A drone's motor stands on this part at the end of a tubular arm. Datum: the rotor axis; "outboard" is along the arm.
- It lies on two clamp blocks, centred 25 mm inboard and 25 mm outboard, each 5.6 mm long and 32 mm wide. M3 screws pass through them, 13 mm each side of the arm.
- The arm tube, 20 mm outside and 18 mm inside, ends 27.8 mm outboard. Its axis is 13 mm below the blocks' top.
- Motor bases have M3 screws at 16, 19 or 25 mm spacing, and a shaft end that may stick out below.
- Three 3 mm leads must get from the top into the tube's open end.
- Thrust 25 N upward; rain; as light as possible, since it sits at the arm's tip.
- 6,000 a year.

A flat plate does all of this, and 1.5 mm phenolic laminate is light and needs no coating. It is routed in one piece.

The strip is 32 mm wide like the blocks, but the motor's screw slots reach 14.1 mm from the centre and would leave under 2 mm at the edge. So the middle swells to a 42 mm circle, which leaves about 7 mm. Eight radial slots, 3.2 mm wide, take the three spacings: the diagonal ones run right into the centre hole, which gives room for 16 mm. A 10 mm hole clears the shaft, which may reach 4.5 mm below the motor's base before it meets the arm tube.

The outboard end reaches 36 mm, past the tube's end, and has a window there through which the leads drop into the tube.

Thrust bends the plate between the blocks: 25 x 44.4 / 4 = 278 N mm. Across the hole and slots about 19.6 mm of width remains, so the stress is 278 / 7.35 = 38 MPa, and the motor's base stiffens it further.

The part in CadQuery (millimetres):

```python
"""Motor plate."""

import cadquery as cq

M2, M25, M3 = 2, 2.5, 3
CLEAR = {M2: 2.2, M25: 2.7, M3: 3.2}
WINDOW_R = 1.5
CLAMP_X = 25
CLAMP_Y = 13
CLAMP_W = 32
MOUNT_T, MOUNT_BULGE, MOUNT_HEEL, MOUNT_TIP, MOUNT_BOW = 1.5, 42, 28, 33, 3
MOTOR_HOLE, MOTOR_SLOT_W, MOTOR_PATTERN = 10, 3.2, (19, 25)  # M3 motor bases of 16, 19 and 25 spacing
TIP_WINDOW, TIP_RIM = (28.5, 19), 2.2
SIDES = (-1, 1)


def grid(long, wide, y=0):
    return [(a * long / 2, y + b * wide / 2) for a in SIDES for b in SIDES]


CLAMP_SCREWS = grid(2 * CLAMP_X, 2 * CLAMP_Y)


def bowed_strip(back, front, bow_back, bow_front):
    """A mount plate's strip, with bowed ends."""
    half = CLAMP_W / 2
    return (
        cq.Workplane("XY")
        .moveTo(-back, -half)
        .lineTo(front, -half)
        .threePointArc((front + bow_front, 0), (front, half))
        .lineTo(-back, half)
        .threePointArc((-back - bow_back, 0), (-back, -half))
        .close()
        .extrude(MOUNT_T)
        .edges("|Z")
        .fillet(WINDOW_R)
    )


near, far = (spacing / 2 for spacing in MOTOR_PATTERN)
slot_start, slot_end = near - MOTOR_SLOT_W / 2, far + MOTOR_SLOT_W / 2

x, half, crown = TIP_WINDOW[0], TIP_WINDOW[1] / 2, MOUNT_TIP + MOUNT_BOW - TIP_RIM
tip = (
    cq.Workplane("XY")
    .moveTo(crown - 1, half)
    .lineTo(x, half)
    .lineTo(x, -half)
    .lineTo(crown - 1, -half)
    .threePointArc((crown, 0), (crown - 1, half))
    .close()
    .extrude(MOUNT_T)
    .edges("|Z")
    .fillet(WINDOW_R)
)

# the strip, with a round bulge blended into its long sides
plate = (
    bowed_strip(MOUNT_HEEL, MOUNT_TIP, MOUNT_BOW, MOUNT_BOW)
    .union(cq.Workplane("XY").circle(MOUNT_BULGE / 2).extrude(MOUNT_T))
    .edges("|Z")
    .filter(lambda e: abs(e.Center().x) < MOUNT_BULGE / 2 and abs(abs(e.Center().y) - CLAMP_W / 2) < 0.01)
    .fillet(5)
)

# clamp screws, motor hole and motor slots
result = (
    plate.cut(tip)
    .faces(">Z")
    .workplane(origin=(0, 0, 0))
    .pushPoints(CLAMP_SCREWS)
    .hole(CLEAR[M3])
    .pushPoints([(0, 0)])
    .hole(MOTOR_HOLE)
    .polarArray((slot_start + slot_end) / 2, 0, 360, 4)
    .slot2D(slot_end - slot_start, MOTOR_SLOT_W)
    .cutThruAll()
    .pushPoints([(0, 0)])
    .slot2D(2 * slot_end, MOTOR_SLOT_W, 45)
    .cutThruAll()
    .pushPoints([(0, 0)])
    .slot2D(2 * slot_end, MOTOR_SLOT_W, 135)
    .cutThruAll()
)
```
